The operator's controls on a tow vehicle sit on a small removable deck. It lies on the flat top of a sheet cover and must close the hatch in it. Coordinates are x from the centreline and y behind the bumper.

The hatch spans x ±240, y 880 to 1345, but within x ±85 it stops at y 1300. Threads for M5 are at x ±257, y 875, 1110 and 1340. Hinges end at y 841, and a row of screw heads begins at y 1378; the flat top ends at x ±303. A mast foot 124 x 76 stands on the cover at (0, 1362) and stays there when the deck comes off.

The deck carries two 22 mm push buttons with 40 mm heads at (-195, 1080) and (-146, 1080), an aerial on an M22 stem at (-135, 1315), and a 0.8 kg touch screen at (0, 1130), body 190 x 136, M4 at ±103, ±60. People will hit the stop button hard. Thirty a year.

Everything the deck carries is held from below or screwed through it, so a flat plate does the job. I use 2 mm DC01, laser cut and painted, with no folds.

It is 544 x 526, from y 850 to 1376. That laps the hatch by about 30 along its outer edges, enough to put the screws on solid sheet, and stays clear of the hinges and the rear screw heads.

A notch round the mast foot leaves 2 mm of play on its three enclosed sides, so the deck lifts off with the mast in place. Six screws hold it, three along each side, and the middle pair sits close to the row of buttons that gets hit.

The buttons and the aerial share one hole size, 22.3. The screen drops into a 192 x 138 window, 1 mm clear all round, and its frame hides the cut edge.

The part in build123d (millimetres):

```python
"""Deck."""

from build123d import *

CLEAR = {3: 3.4, 4: 4.5, 5: 5.5, 6: 6.6, 8: 9, 10: 11, 12: 13.5}  # ISO 273 medium
EDGE_BREAK = 0.3  # brushed onto the cut edges of large sheets; small ones are tumbled


def grid(place, xs, ys):
    return [place * Pos(x, y) for x in xs for y in ys]


def behind(seats, depth):
    """The same places on the far side of work that thick."""
    return [s * Pos(Z=-depth) * Rot(X=180) for s in seats]


def pm(size):
    return (size, -size)


TOP_Z = 880
ON_TOP = Pos(0, 0, TOP_Z)
DECK_T, DECK_HALF, DECK_Y = 2, 272, (850, 1376)
ON_DECK = Pos(0, 0, TOP_Z + DECK_T)
DECK_SEATS = grid(ON_DECK, pm(257), (875, 1110, 1340))
BUTTON_HOLE = 22.3
STOP_BUTTON, START_BUTTON = ON_DECK * Pos(-195, 1080), ON_DECK * Pos(-146, 1080)
ANTENNA = ON_DECK * Pos(-135, 1315)
SCREEN = ON_DECK * Pos(0, 1130)
SCREEN_BACK = (190, 136, 25)
SCREEN_HOLES = grid(Location(), pm(103), pm(60))
SCREEN_SEATS = behind([SCREEN * h for h in SCREEN_HOLES], DECK_T)
CHARGE_THREAD = 40
MAST_Y = 1362
MAST_FLANGE = (124, 76, 6)


def pierce(seats, d, reach=10):
    """Through the sheet that lies within reach of the seat, on either side."""
    with Locations(*seats):
        Cylinder(d / 2, 2 * reach, mode=Mode.SUBTRACT)


def window(seats, size, radius, reach=10):
    with BuildSketch() as opening:
        RectangleRounded(*size[:2], radius)
    for s in seats:
        extrude(opening.sketch.moved(s), amount=reach, both=True, mode=Mode.SUBTRACT)


def break_edges(sheet, t, size):
    """Chamfers the cut edges on both faces of a sheet, but for bend reliefs and the holes under screws and fittings."""
    if not size:
        return
    sides = {}
    for face in sheet.faces():
        for edge in face.edges():
            sides.setdefault(edge, []).append(face)
    smooth = lambda e: sides[e][0].normal_at(e @ 0.5).dot(sides[e][-1].normal_at(e @ 0.5)) > 0.999
    skins = list(sheet.faces().sort_by(SortBy.AREA)[-2:])
    for face in skins:
        skins += [f for e in face.edges() if smooth(e) for f in sides[e] if f not in skins]
    cut = [e for e, faces in sides.items() if sum(f in skins for f in faces) == 1]
    chamfer([e for e in cut if (e.radius > CHARGE_THREAD if e.is_closed else e.geom_type == GeomType.LINE and e.length > 3 * t)], size)


edge_break = EDGE_BREAK

with BuildPart() as deck:
    with BuildSketch(Plane(ON_TOP)) as plan:
        with Locations((0, sum(DECK_Y) / 2)):
            Rectangle(2 * DECK_HALF, DECK_Y[1] - DECK_Y[0])
        with Locations((0, MAST_Y)):
            Rectangle(MAST_FLANGE[0] + 4, MAST_FLANGE[1] + 4, mode=Mode.SUBTRACT)
        fillet(plan.vertices(), 5)
    extrude(amount=DECK_T)
    pierce(DECK_SEATS, CLEAR[5])
    pierce([STOP_BUTTON, START_BUTTON, ANTENNA], BUTTON_HOLE)
    window([SCREEN], (SCREEN_BACK[0] + 2, SCREEN_BACK[1] + 2), 3)
    pierce(SCREEN_SEATS, CLEAR[4])
    break_edges(deck, DECK_T, edge_break)

result = deck.part
```
